On each side of a farm carrier's bed, this part holds a fixed pivot pin, 60 mm in diameter at its root, on which a wheel module rocks; the pin brings in 830 N m of roll and 3.6 kN of weight. Measured from the pin's axis, the bed's flat outer side offers a tube end 100 mm wide from 100 to 150 mm below, a lengthwise rail from 50 to 100 mm below, and two upright posts 50 mm wide, centred 65 mm fore and aft and rising from the rail. The part also carries the ends of two stop brackets, 60 wide and 30 high, centred 110 mm fore and aft with their undersides 155 mm below the axis. The yearly need is 600.

Roll bends this part out of its plane, so thickness counts most. I laser-cut it from 20 mm S355 and weld it to tube end, rail and posts, which share the moment.

The section just below the pin's hole is the critical one. It is 132 mm wide: 830 N m / (132 x 20² / 6) = 94 MPa. At 15 mm thick it would see 168 MPa before any jolt.

The hole is 60.3 mm, so the pin slips in and is welded. From 160 mm wide at the rail's underside, the plate narrows to its rounded top, 50 mm above the axis. Its sloping edges fall on the posts' faces, where a fillet weld can reach them.

The foot spreads to 290 mm and is 35 mm high. That leaves 5 mm outside and above each stop bracket for its weld.

The model, in CadQuery:

```python
"""Cheek."""

import cadquery as cq

THICK_PLATE = 20
WELD_PLAY = 0.3  # a pin in the hole that it is welded into
PIVOT_Z = 435
CHEEK_W, CHEEK_Z, CHEEK_FOOT, CHEEK_WAIST, CHEEK_R = 290, 280, 35, (80, 335), 50
STUB_SHANK = 60

low = CHEEK_Z - PIVOT_Z
side = [(CHEEK_W / 2, low), (CHEEK_W / 2, low + CHEEK_FOOT), (CHEEK_WAIST[0], CHEEK_WAIST[1] - PIVOT_Z), (CHEEK_R, CHEEK_R)]
cheek = (
    cq.Workplane("XY")
    .polyline(side + [(-y, z) for y, z in side[::-1]])
    .close()
    .extrude(THICK_PLATE)
    .edges("|Z")
    .edges(">Y")
    .fillet(CHEEK_R - 5)
    .faces(">Z")
    .workplane(origin=(0, 0, 0))
    .hole(STUB_SHANK + WELD_PLAY)
)

result = cheek
```
